Between the roll and bend joints of a robot's wrist sits this housing; the crossing of their axes is the datum. Reducer carriers, 136 mm across, bolt on at X = −180 mm (roll) and Y = −65 mm (bend), each with nine M8 on a 56 mm radius and three 10 mm pins on 55 mm. The screws stand in threes, 17° apart, with the middle ones at 0°, 120° and 240° from +Y (roll) or +X (bend); the pins stand at 60°, 180° and 300°. Bearings of 90 mm outside diameter sit round the roll axis from X = −177 to −84, round the bend axis from Y = −62 to −44, and, with a seal, from Y = 41 to 62. A wave spring, 2.5 mm high as fitted, lies at the inner end of each of the first two seats, and two mitre gears, 75 mm across, mesh inside. Above and below the roll axis (±Z) the hand sweeps within 58 mm of it out to X = −150, and within 71 mm of the centre. Each joint passes 2,500 N m at peak; 165 kg hangs up to 515 mm ahead of the centre. A hose bracket needs two M8 at X = −128, Y = −72, Z = ±14. The gauge that sets each joint to zero needs a 6 mm hole, 8 mm deep, in the top at X = −171, Y = 0 and at X = 0, Y = −25. Keep it light; 400 a year.

Two crossing barrels with bores from three sides suit a sand casting with cores. In A356 it keeps the wrist light, and 400 a year pays for a pattern but not for a die.

The swept room sets the neck at 110 mm outside. Round a 90 mm bore that leaves a 10 mm wall with a section modulus of 72,000 mm³. The load bends it with 165 × 9.81 × 0.665 = 1,080 N m, or 15 MPa, at rest. At its peak the bend joint drives the load with 2,500 N m, so weight and inertia together pull with up to 2,500 / 0.515 = 4,850 N. That bends the neck with 4,850 × 0.665 = 3,230 N m, or 45 MPa; the roll joint's peak adds 17 MPa of shear. The head is 128 mm across. The seam where neck meets head is the place to watch: I estimate it above the alloy's fatigue limit, so it needs testing. Left sharp, that inside corner would raise the stress further and invite cracks as the casting cools, so it has a fillet of 8 mm all round; the test is still needed. The fillet runs out about 62 mm to either side of the roll axis, so the head is a plain barrel up to its left face, with only a short rim at the bend face. Above and below, the fillet stays within 54 mm of the roll axis, clear of the hand.

At the roll face the neck widens to 140 mm to take the carrier's screws and pins. Machining comes from four sides, the top only for two small gauge holes, with 4 mm of stock on the faces. A small pad on the neck carries the hose bracket.

The model, in build123d:

```python
"""Wrist housing."""

import cmath
import math
from collections import namedtuple
from functools import cache
from build123d import *

STOCK = 4  # machining stock on castings
DRAFT = 1.5
LEAD_IN = 0.5
SEAL_LEAD = 2.5
MILLED_LEAD = 30  # the angle of the steepest chamfer cutter
DOWEL_D = 10
DOWEL_LENGTH = 30
SNUG = 0.02  # tightens the seat of a bearing ring that turns
PITCH = {3: 0.5, 4: 0.7, 5: 0.8, 6: 1, 8: 1.25, 10: 1.5, 12: 1.75, 16: 2, 20: 2.5, 24: 3}
J4_FACE = -180
J5_FACE = -65
NECK_D, HEAD_D, HEAD_LEFT = 110, 128, 62
NECK_FILLET = 8  # all round the seam between neck and head
CHEEK_BEARING = 41
Wave = namedtuple("Wave", "bore d t free fitted force")
LARGE_WAVE = Wave(78, 89.5, 0.8, 6, 2.5, 280)
NECK_FLOOR = -84 + LARGE_WAVE.fitted
WHEEL_FLOOR = -44 + LARGE_WAVE.fitted
Reducer = namedtuple("Reducer", "d front back spigot length carrier bore sun pilot pcd count screw rows")
J4_REDUCER = Reducer(194, 5, 65, 156, 80, 136, 52, 48, 90, 176, 12, 8, ((56, 3, 17),))
J5_REDUCER = Reducer(194, 25, 55, 156, 65, 136, 30, 24, 90, 176, 12, 8, ((56, 3, 17),))
X, Y, Z = Vector(1, 0, 0), Vector(0, 1, 0), Vector(0, 0, 1)
ACROSS = {"X": (Y, Z, X), "Y": (X, Z, Y), "Z": (X, Y, Z)}
CENTRE, CUT = (0, 0), Mode.SUBTRACT
Seat = namedtuple("Seat", "name way at d top floor core fit lead", defaults=(0, False, False))  # a milled round face or bore; lead: a long chamfer that an O-ring passes
BackFace = namedtuple("BackFace", "name way d core level far")  # the far side of a flange, milled from its rim
Flat = namedtuple("Flat", "name way outline top floor walled", defaults=(False,))  # a milled face or pocket
Holes = namedtuple("Holes", "name way spots d top depth kind jig pitch frame", defaults=("drill", False, 0, Location()))  # drill, tap, ream or flat; pitch, if fine; frame, if slanted


def point(way, level, at=CENTRE):
    u, v, w = ACROSS[way[-1]]
    return u * at[0] + v * at[1] + w * level


def toward(way):
    return point(way, -1 if way[0] == "-" else 1)


def facing(way, level=0, at=CENTRE):
    return Plane(point(way, level, at), x_dir=ACROSS[way[-1]][0], z_dir=toward(way))


def on(frame, way, level=0, at=CENTRE, turn=0):
    """The place of a piece whose Z points that way."""
    return frame * facing(way, level, at).location * Rot(0, 0, turn)


def polar(radius, angle, at=CENTRE):
    return at[0] + radius * math.cos(math.radians(angle)), at[1] + radius * math.sin(math.radians(angle))


def circle_of(pcd, count, first=0, at=CENTRE):
    return [polar(pcd / 2, first + 360 * k / count, at) for k in range(count)]


def grid(us, vs):
    return [(u, v) for u in us for v in vs]


def corners(*points):
    """An outline through corners (u, v, radius). Outlines are lists of wheels (u, v, r) that a belt runs round, r < 0 where it is hollow."""
    spots = [complex(*p[:2]) for p in points]
    if sum((a.conjugate() * b).imag for a, b in zip(spots, spots[1:] + spots[:1])) < 0:
        return corners(*points[::-1])
    wheels = []
    for k, corner in enumerate(spots):
        into, out = corner - spots[k - 1], spots[(k + 1) % len(spots)] - corner
        into, out = into / abs(into), out / abs(out)
        radius = math.copysign(points[k][2] if len(points[k]) > 2 else 0, (out / into).imag)
        centre = corner + 1j * radius * (into + out) / (1 + (out / into).real)
        wheels.append((centre.real, centre.imag, radius))
    return wheels


def oblong(u0, u1, v0, v1, radius=0):
    return corners((u0, v0, radius), (u1, v0, radius), (u1, v1, radius), (u0, v1, radius))


def disc(d, at=CENTRE):
    return [(*at, d / 2)]


def belt(outline):
    """Where the belt runs onto each wheel, its middle there, and where it runs off."""
    normals = []
    for a, b in zip(outline, outline[1:] + outline[:1]):
        span = complex(b[0] - a[0], b[1] - a[1])
        normals.append(cmath.phase(span) - math.acos((a[2] - b[2]) / abs(span)))
    for k, (u, v, r) in enumerate(outline):
        sweep = math.copysign((math.copysign(1, r) * (normals[k] - normals[k - 1])) % math.tau, r)
        yield [polar(r, math.degrees(normals[k - 1] + sweep * share), (u, v)) for share in (0, 0.5, 1)]


def sketch(outline, plane=Plane.XY):
    with BuildSketch(plane) as drawn:
        if len(outline) == 1:
            with Locations(outline[0][:2]):
                Circle(outline[0][2])
        else:
            arcs = list(belt(outline))
            with BuildLine():
                for k, arc in enumerate(arcs):
                    Line(arcs[k - 1][2], arc[0])
                    if outline[k][2]:
                        ThreePointArc(*arc)
            make_face()
    return drawn.sketch


def pad(axis, outline, start, end, draft=0, edge=0, mode=Mode.ADD):
    """Extrudes an outline from one level to another, with draft, and rounds its far edge."""
    plane = facing(("+" if end > start else "-") + axis, start)
    if plane.y_dir.dot(ACROSS[axis][1]) < 0:
        outline = [(u, -v, r) for u, v, r in outline[::-1]]
    with BuildPart() as boss:
        extrude(sketch(outline), abs(end - start), dir=Z, taper=draft)
        if edge:
            fillet(boss.faces().sort_by(Axis.Z)[-1].edges(), edge)
    return add(plane.location * boss.part, mode=mode)


def spin(axis, profile, at=CENTRE, mode=Mode.ADD):
    """Revolves corners (radius, level, fillet) about an axis through (u, v)."""
    u, _, w = ACROSS[axis]
    origin = point(axis, 0, at)
    return revolve(sketch(corners(*profile), Plane(origin, x_dir=u, z_dir=u.cross(w))), Axis(origin, w), mode=mode)


def drilling(holes):
    """Diameter, full depth and point length of the drill for these holes."""
    d, depth = holes.d, holes.depth
    if holes.kind == "tap":
        pitch = holes.pitch or PITCH[d]
        d, depth = round(d - pitch, 1), depth + 2.5 * pitch
    if holes.kind == "ream":
        d, depth = round(d - 0.3, 1), depth + (0.1 if holes.jig else 1.5)
    return d, depth, 0 if holes.kind == "flat" or d > 25 and not holes.jig else d / 2 / math.tan(math.radians(59 if holes.jig else 70))


def cutters(cut):
    """What one cut takes away."""
    with BuildPart() as chips:
        if isinstance(cut, Flat):
            pad(cut.way[1], cut.outline, cut.floor, cut.top)
        elif isinstance(cut, BackFace):
            spin(cut.way[1], [(cut.core / 2, cut.level), (cut.d / 2, cut.level), (cut.d / 2, cut.far), (cut.core / 2, cut.far)])
        elif isinstance(cut, Seat):
            edge, run = (SEAL_LEAD * math.tan(math.radians(MILLED_LEAD)), SEAL_LEAD) if cut.lead else (LEAD_IN, LEAD_IN)
            r, inward = cut.d / 2, math.copysign(run, cut.floor - cut.top)
            mouth = [(r, cut.top + inward), (r + edge, cut.top)] if cut.fit else [(r, cut.top)]
            spin(cut.way[1], [(0, cut.floor), (r, cut.floor), *mouth, (0, cut.top)], cut.at)
        else:
            d, depth, tip = drilling(cut)
            wide = [(cut.d / 2, 0), (cut.d / 2, -cut.depth)] + [(d / 2, -cut.depth), (d / 2, -depth)] * (d != cut.d)
            spin("Z", [(0, 0), *wide, (0, -depth - tip)])
    return [on(cut.frame, cut.way, cut.top, at) * chips.part for at in cut.spots] if isinstance(cut, Holes) else [chips.part]


def machine(*cuts):
    """Cuts faces and bores into the part in hand, then the hole patterns."""
    for kinds in ((Flat, Seat, BackFace), Holes):
        chips = [chip for cut in cuts if isinstance(cut, kinds) for chip in cutters(cut)]
        if chips:
            add(chips, mode=CUT)


def zero_hole(axis, way, level, at):
    """One of a pair across a joint: the two pins of the mastering gauge drop in when the axis stands at zero."""
    return Holes(f"{axis} zero", way, [at], 6, level, 8, "ream", True)


def carrier_screws(unit, first=0, at=CENTRE):
    """Three clusters, one on each post of the carrier."""
    return [polar(r, first + post + step * (k - (count - 1) / 2), at) for post in (0, 120, 240) for r, count, step in unit.rows for k in range(count)]


CARRIER_DOWELS = circle_of(110, 3, 60)  # between the clusters of J4 and J5; they alone bear the peak torque


def dowel_holes(way, level, spots):
    return Holes("dowels", way, spots, DOWEL_D, level, DOWEL_LENGTH / 2 + 1, "ream")


NECK_PAD_Y, NECK_PAD_X = -72, -128  # carries the hose's bracket
NECK_PAD_SCREWS = grid((NECK_PAD_X,), (-14, 14))
WRIST_CUTS = [
    Seat("J4 face", "-X", CENTRE, 148, J4_FACE - STOCK, J4_FACE, 74),
    Seat("pinion bearings", "-X", CENTRE, 90, J4_FACE, NECK_FLOOR, 78, True),
    Holes("J4 carrier screws", "-X", carrier_screws(J4_REDUCER), 8, J4_FACE, 17, "tap"),
    dowel_holes("-X", J4_FACE, CARRIER_DOWELS),
    Seat("J5 face", "-Y", CENTRE, 140, J5_FACE - STOCK, J5_FACE, 78),
    Seat("wheel bearing", "-Y", CENTRE, 90, J5_FACE, WHEEL_FLOOR, 82, True),
    Holes("J5 carrier screws", "-Y", carrier_screws(J5_REDUCER), 8, J5_FACE, 21, "tap"),
    dowel_holes("-Y", J5_FACE, CARRIER_DOWELS),
    Seat("left face", "+Y", CENTRE, HEAD_D + 8, HEAD_LEFT + STOCK, HEAD_LEFT, 72),
    Seat("cheek bearing and seal", "+Y", CENTRE, 90 - SNUG, HEAD_LEFT, CHEEK_BEARING, 82, True),
    Flat("bracket pad", "-Y", oblong(NECK_PAD_X - 20, NECK_PAD_X + 20, -34, 34), NECK_PAD_Y - STOCK, NECK_PAD_Y),
    Holes("hose bracket", "-Y", NECK_PAD_SCREWS, 8, NECK_PAD_Y, 16, "tap"),
    zero_hole("J4", "+Z", 70, (J4_FACE + 9, 0)),
    zero_hole("J5", "+Z", HEAD_D / 2, (0, -25)),
]


@cache
def wrist_skin():
    neck, head = NECK_D / 2, HEAD_D / 2
    with BuildPart() as part:
        # The head is plain between its rim and its left face, so that the neck's fillet has room to run out
        spin("Y", [(0, J5_FACE - STOCK), (head + 2, J5_FACE - STOCK), (head + 2, J5_FACE + 1), (head, J5_FACE + 2), (head, HEAD_LEFT + STOCK), (0, HEAD_LEFT + STOCK)])
        spin("X", [(0, J4_FACE - STOCK), (70, J4_FACE - STOCK), (70, -161, 2), (neck, -150, 8), (neck, -80, 40), (neck - 4, -20), (0, -20)])
        fillet(part.edges(Select.NEW), NECK_FILLET)  # the seam that the neck leaves on the head
        for side in (-1, 1):
            pad("Z", oblong(NECK_PAD_X - 13, NECK_PAD_X + 13, NECK_PAD_Y - STOCK, 12 - neck, 3), 0, side * 26, DRAFT)
    return part.part


@cache
def wrist_room():
    with BuildPart() as part:
        pad("Y", disc(85), -100, 90)
        pad("X", disc(79), J4_FACE - 35, -26)
        pad("X", disc(70), -27, -10)
    return part.part


with BuildPart() as part:
    add(wrist_skin())
    add(wrist_room(), mode=CUT)
    machine(*WRIST_CUTS)

result = part.part
```
